The folding arm joint of a spray drone turns on one pin, which a mechanic must be able to take out with hand tools. It passes through two aluminium cheeks, each 5.9 mm thick with outer faces 24 mm apart, and a 10 mm tongue midway between them, all bored 5.00 mm. Rotor thrust pulls the tongue sideways against the cheeks with 560 N; the joint swings 90° several times a day in grit, pesticide mist and wash water, and at six a drone 900 pins are needed yearly.

Each cheek takes 280 N. Its middle is 9.05 mm from the centre and half the tongue's load acts at 2.5 mm, so the pin bends with 280 × 6.55 = 1,830 N mm, or about 153 MPa on a 4.96 mm shank. Strength is easy; wear from grit is the harder task. I turn the pin from 420 stainless, harden it to 48 HRC and grind the shank, 0.04 mm under its bores.

An 8 mm head stops one end and a size 4 E-clip the other, so it comes out with a screwdriver. The clip's groove starts 24.2 mm from the head, which leaves the cheeks free. The pin is 27 mm long below its head, for 2 mm of steel beyond the groove. Under the head a 4.6 mm relief lets the grinding wheel run out.

The model, in FreeCAD:

```python
"""Hinge pin."""

import FreeCAD as App
import Part
from FreeCAD import Vector

LEAD_IN = 0.5
COLLAR_W = 24
PIN_D = 5
KNUCKLE_PLAY = 0.2
PIN_PLAY, PIN_HEAD, PIN_L, PIN_RELIEF_D = 0.04, (8, 2), 27, 4.6
CLIP_GROOVE = 4
CLIP_GROOVE_W = 0.8


def turned(profile):
    """A half section of (radius, height) points, revolved about z."""
    points = [Vector(r, 0, z) for r, z in profile]
    section = Part.Face(Part.makePolygon(points + points[:1]))
    return section.revolve(Vector(0, 0, 0), Vector(0, 0, 1), 360)


def hinge_pin_profile():
    shank, head, groove = (PIN_D - PIN_PLAY) / 2, PIN_HEAD[0] / 2, COLLAR_W + KNUCKLE_PLAY
    return [(0, -PIN_HEAD[1]), (head, -PIN_HEAD[1]), (head, 0), (PIN_RELIEF_D / 2, 0), (PIN_RELIEF_D / 2, CLIP_GROOVE_W), (shank, CLIP_GROOVE_W), (shank, groove),
            (CLIP_GROOVE / 2, groove), (CLIP_GROOVE / 2, groove + CLIP_GROOVE_W), (shank, groove + CLIP_GROOVE_W), (shank, PIN_L - LEAD_IN), (shank - LEAD_IN, PIN_L), (0, PIN_L)]


result = turned(hinge_pin_profile())
Part.show(result)
```
